Pulling on a twin cable must not load the solder joints in its plug. This part joins the cable to the plug's housing and backs the screen contact. Datum: x forward from the plug's shoulder, y and z from the cable's axis (mm).

- Two PVC jackets, Ø6.3, side by side, ending at x −33.
- Wrapped wire bundle: oval, 11.6 × 5.3 at x −33, 7.6 × 6.8 from x −25 to −11.2.
- Housing, in two halves split at z 0: oval inlet 10.2 × 8.6, x −18.6 to −16.8; groove to x −14.6, 10.6 wide, z −6.0 to 5.7; oval saddle 9.5 × 8.7 to x −11.4.
- A 0.2 thick copper screen is wound on in the saddle and must stay pressed outward.
- A 0.5 thick sleeve covers the rear part; with it, keep below z 4.9, and within y ±7.1 from x −31.2 to −25, where the release tab slides.
- Pull: 125 N. Case at 0–70 °C.
- Volume: 100,000 a year.

TPU moulded straight over jackets and bundle grips both and stays elastic. The mould parts along the cable's axis.

The tail covers 13 mm of the jackets. Without the waist between them that is 475 mm² of bond, or 125/475 = 0.26 MPa. It narrows to 12.6 mm towards the housing, to leave room for the sleeve.

The neck fills the inlet. Round the bundle it has about 30 mm² of TPU, so it carries 4 MPa. Ahead of it a drafted flange, 11 mm high and 10.5 mm wide, sits in the groove. It bears on the rear wall above and below the inlet, on about 24 mm², at some 5 MPa.

Strength is not all: the TPU between jackets and flange also stretches. The wires hardly stretch, so if they are laid in taut they take the pull to the solder joints. A soft grade of about 95 Shore A, with a modulus of some 30 MPa, gives 125 × 14.3/(47 × 30) + 125 × 1.9/(30 × 30) = 1.5 mm. At 70 °C the modulus may halve, which makes it 3 mm. The wires would then need 4 mm of slack in the 36 mm between collar and card, in tight waves that fill the housing. So the grade is 60 Shore D, with a modulus of some 200 MPa. It stretches by 1.5 × 30/200 = 0.23 mm, and by 0.7 mm at 70 °C, where a third of the modulus may be left.

For that the wires need 1.5 mm of slack, which is asked of the wiring's designer: they are still drawn without it. Between collar and card each pair should lie in two shallow waves, 2.4 mm high, which take up 2 × π² × 2.4²/(4 × 18) = 1.6 mm. A soldered plug must be pull-tested at 125 N, also at 70 °C.

The nose is 9.4 × 8.6 mm. With 0.2 mm of copper on it, the saddle squeezes it by 0.15 mm all round. The TPU pushes back and keeps the contact, though its relaxation at 70 °C must be tested. The squeeze shortens the nose's girth by 0.9 of 28 mm. In this hard grade that is some 7 MPa in a wall of 0.9 mm, so the housing needs 2 × 0.9 × 3.2 × 7 = 40 N to close on it, besides what the wires resist. A trial closing must show that the halves meet.

CAD program (FreeCAD, mm):

```python
"""Collar. Strain relief: a tail on both jackets, a neck in the inlet, a drafted flange in the groove, and a nose that springs the shield"""

import math

import FreeCAD as App
import Part
from FreeCAD import Vector

REAR = -18.6
CORE_DRAFT = 2.5
PLAY = 0.05
INLET, GROOVE_X, SADDLE_END = (10.2, 8.6), (-16.8, -14.6), -11.4
REAR_ROOM_SIDE = 5.3
CABLE_D = 6.3
JACKET_END, JACKET_GRIP, JACKET_WAIST = -33, 13, 1.5  # both jackets are moulded into the collar
COLLAR_END, FLANGE_HEIGHT = JACKET_END - JACKET_GRIP, 11
COLLAR_TAIL = [(x, width, INLET[1]) for x, width in ((COLLAR_END, 14), (JACKET_END, 14), (-30.5, 12.6), (REAR - 0.1, 12.6))]
COLLAR_NOSE = [(x, 9.4, INLET[1]) for x in (GROOVE_X[1] - PLAY, SADDLE_END)]
FOIL = 0.2
BUNDLE_X = (-25, SADDLE_END + FOIL)
BUNDLE = (7.6, 6.8)
WRAP_ROWS = [(JACKET_END, 11.6, 5.3), *[(x, *BUNDLE) for x in BUNDLE_X]]


def rounded_rectangle(x0, x1, y0, y1, z, corner):
    """A level rectangle with rounded corners."""
    centres = (
        (x1 - corner, y1 - corner),
        (x0 + corner, y1 - corner),
        (x0 + corner, y0 + corner),
        (x1 - corner, y0 + corner),
    )
    arcs = [
        Part.makeCircle(corner, Vector(x, y, z), Vector(0, 0, 1), 90 * i, 90 * (i + 1))
        for i, (x, y) in enumerate(centres)
    ]
    edges = []
    for arc, following in zip(arcs, arcs[1:] + arcs[:1]):
        edges += [arc, Part.makeLine(arc.Vertexes[-1].Point, following.Vertexes[0].Point)]
    return Part.Wire(edges)


def pocket(x0, x1, y0, y1, height, corner=0.6, blend=0.4):
    """Upper half of the flange: a drafted block with rounded edges, from the cable's axis up."""
    inset = height * math.tan(math.radians(CORE_DRAFT))
    bottom = rounded_rectangle(x0, x1, y0, y1, 0, corner)
    top = rounded_rectangle(x0 + inset, x1 - inset, y0 + inset, y1 - inset, height, corner - inset)
    block = Part.makeLoft([bottom, top], True, True)
    top_face = max(block.Faces, key=lambda face: face.CenterOfMass.z)
    return block.makeFillet(blend, top_face.Edges)


def round_ended(x, flat, side, tip):
    """A section across the cable: two flats at +-side, joined by arcs that reach out to +-tip."""
    a, b = Vector(x, -flat, side), Vector(x, flat, side)
    c, d = Vector(x, flat, -side), Vector(x, -flat, -side)
    return Part.Wire([
        Part.makeLine(a, b),
        Part.Arc(b, Vector(x, tip, 0), c).toShape(),
        Part.makeLine(c, d),
        Part.Arc(d, Vector(x, -tip, 0), a).toShape(),
    ])


def oval(rows):
    """A body through oval sections about the cable's axis."""
    sections = [round_ended(x, (width - height) / 2, height / 2, width / 2) for x, width, height in rows]
    return Part.makeLoft(sections, True, True)


def cable_end(length=JACKET_GRIP):
    """What the collar is moulded on: two jackets side by side, and the wrapped bundle"""
    radius, waist = CABLE_D / 2, JACKET_WAIST / 2
    neck = radius - math.sqrt(radius**2 - waist**2)
    jackets = Part.Face(round_ended(JACKET_END, neck, waist, CABLE_D)).extrude(Vector(-length, 0, 0))
    return jackets.fuse(oval(WRAP_ROWS))


half_flange = pocket(
    GROOVE_X[0] + PLAY, GROOVE_X[1] - PLAY, PLAY - REAR_ROOM_SIDE, REAR_ROOM_SIDE - PLAY, FLANGE_HEIGHT / 2, 0.7
)
flange = half_flange.fuse(half_flange.mirror(Vector(0, 0, 0), Vector(0, 0, 1)))

# TPU of 60 Shore D: a softer one stretches more under the pull, and the wires would need more slack
collar = (
    oval(COLLAR_TAIL)
    .fuse(oval([(x, *INLET) for x in (COLLAR_TAIL[-1][0], GROOVE_X[0] + 0.5)]))
    .fuse(flange)
    .fuse(oval([(GROOVE_X[1] - 0.5, *COLLAR_NOSE[0][1:]), COLLAR_NOSE[1]]))
    .cut(cable_end())
    .removeSplitter()
)

result = collar
Part.show(result)
```
